- Closes the upper front end of a mains-powered bench vacuum pump. Flame class V-0.
- Datum: front end face of the aluminium cover, pump centreline, bench.
- Cover: 114 mm wide at its lower edge and 94 mm at the top, sides bowed to 400 mm radius, crown 190 mm above the bench with 380 mm radius. Two 3.1 mm screw holes at 48 mm either side, 150 mm up.
- A grille closes the end below 130 mm. Behind it turns a fan whose blades reach 138 mm up, 12 to 25 mm ahead of the datum, so the hood must stay open below.
- A handle post, cut to a roof that falls at 5° toward the front, stands on the hood up to 22.5 mm either side of centre and 30 mm ahead of the datum. It hides whatever is marked there.
- Gas inlet: 15.1 mm boss, 25 mm right of centre, 173.5 mm up, its face 31 mm ahead of the datum. A leak at this face must drip outside.
- Air valve: 19.5 mm round body, 21 mm left of centre at the same height.
- The rear hood meets one such boss at 12.5 mm from centre; tooling should be shared.
- The gas direction must be marked.
- 2,000 a year.

The hood is a shell with double curves, needed in thousands, so I injection mould it in PC-ABS V0 with 2 mm walls. The outside narrows toward the front, so that it leaves the mould: the sides have 1° of draft and the roof falls at 5°.

The inlet passes through a 16.4 mm hole in the floor of an oblong recess. That floor lies 29 mm ahead of the datum, so the boss stands 2 mm proud and its joint is outside. The recess spans both 12.5 and 25 mm from centre, which lets the rear hood use the same shape with a different hole.

The air valve gets a 20.4 mm hole, leaving 0.45 mm all round. Two screws sit in deep pockets, with only 4 mm of plastic between head and cover. The sunk arrow on the roof runs out toward the front, so it needs no slide.

The model, in CadQuery:

```python
"""Front hood."""

import math
import cadquery as cq

half_w = 59.25
side_r = 400
top_r = 380
axis_z = 90
seam_z = 130
top_z = 190
seam_gap = 0.6
hood_screws = [(-48, 150), (48, 150)]
cap_depth, plan_r, lean_r, cap_wall, cap_draft, roof_slope = 41, 265, 1500, 2, 1, 5
bar_draft = 0.6
hood_seat_y = -4
port_z = 173.5
inlet_x = 25
outlet_x = -12.5
ballast_x = -21
port_slot_d, port_slot_y, port_hole_d, ballast_hole_d = 20, -29, 16.4, 20.4
arrow_x, arrow_y, arrow_w, arrow_l = 35, -18, 7, 10


def tan(degrees):
    return math.tan(math.radians(degrees))


def across(y):
    """The plane across the pump at y, looking to the front, with x and z as its axes."""
    return cq.Workplane("XZ", origin=(0, y, 0))


def cone(x, z, r, slope):
    """A cone along the pump that has radius r at y = 0 and narrows to the front."""
    return cq.Solid.makeCone(r, r - 60 * tan(slope), 60, cq.Vector(x, 0, z), cq.Vector(0, -1, 0))


def band(z0, z1):
    """A level slice of a cap that narrows to the front."""
    return across(0).center(0, (z0 + z1) / 2).rect(160, z1 - z0).extrude(48, taper=bar_draft)


def hull(inset):
    """A cap's bowed sides and domed face."""
    r = lean_r - inset
    z0, z1 = -5, top_z + 5
    y0, y1 = [plan_r - lean_r + math.sqrt(r**2 - (z - axis_z) ** 2) for z in (z0, z1)]
    part = (
        cq.Workplane("YZ")
        .moveTo(0, z0)
        .lineTo(y0, z0)
        .threePointArc((plan_r - inset, axis_z), (y1, z1))
        .lineTo(0, z1)
        .close()
        .revolve(360, (0, 0, 0), (0, 1, 0))
        .translate((0, plan_r - cap_depth, 0))
    )
    for side in (-1, 1):
        part = part.intersect(cq.Workplane(obj=cone(side * (half_w - side_r), axis_z, side_r - inset, cap_draft)))
    return part


def roof(inset=0):
    return cq.Workplane(obj=cone(0, top_z - top_r, top_r - inset, roof_slope))


def port_recess(inset):
    """The oblong recess that suits the inlet and the outlet; with an inset, its wall, which joins the roof."""
    r = port_slot_d / 2 + inset
    mid_x = (inlet_x - outlet_x) / 2
    outline = cq.Sketch().push([(mid_x, port_z)]).slot(inlet_x + outlet_x, 2 * r).reset()
    if inset:
        outline = (
            outline.push([(mid_x, (port_z + top_z) / 2)])
            .rect(inlet_x + outlet_x + 12, top_z - port_z)
            .reset()
            .clean()
        )
    return across(port_slot_y + inset).placeSketch(outline).extrude(15, taper=-1)


def hood_form(inset):
    """A hood's solid form, or with an inset the room inside it."""
    form = hull(inset).intersect(roof(inset))
    if inset:
        pocket_d = 2 * (4.1 + inset)
        pockets = (  # the screws' pockets join the sides
            across(hood_seat_y + 1.5 * inset)
            .pushPoints([(x + math.copysign(10, x), z) for x, z in hood_screws])
            .slot2D(20 + pocket_d, pocket_d)
            .extrude(45, taper=-0.7)
        )
        form = form.cut(pockets).cut(port_recess(inset))
    return form.intersect(band(seam_z + seam_gap, top_z + 10))


def make_hood(*holes):
    hood = (
        hood_form(0)
        .edges()
        .filter(lambda e: e.Center().y < -1 and e.Center().z > seam_z + 5)
        .fillet(1)
        .cut(hood_form(cap_wall))
        .cut(port_recess(0))
    )
    screws = across(0).pushPoints(hood_screws)
    hood = hood.union(screws.circle(4.2).extrude(-hood_seat_y))
    hood = hood.cut(across(0).pushPoints(hood_screws).circle(2.15).extrude(-hood_seat_y))
    for x, z in hood_screws:
        pocket = cq.Solid.makeCone(4.1, 4.6, 45, cq.Vector(x, hood_seat_y, z), cq.Vector(0, -1, 0))
        hood = hood.cut(cq.Workplane(obj=pocket))
    for x, d in holes:
        hood = hood.cut(across(port_slot_y + cap_wall).center(x, port_z).circle(d / 2).extrude(15))
    return hood


arrow = (  # shows the way of the gas; its floor runs out to the front
    cq.Workplane("XY", origin=(0, 0, top_z))
    .polyline([(arrow_x - arrow_w / 2, arrow_y), (arrow_x + arrow_w / 2, arrow_y), (arrow_x, arrow_y + arrow_l)])
    .close()
    .extrude(-10)
)
arrow_floor = cone(0, top_z - top_r, top_r + (arrow_y + 0.5) * (tan(roof_slope) - tan(cap_draft)), cap_draft)
arrow = arrow.cut(cq.Workplane(obj=arrow_floor))

result = make_hood((inlet_x, port_hole_d), (ballast_x, ballast_hole_d)).cut(arrow)
```
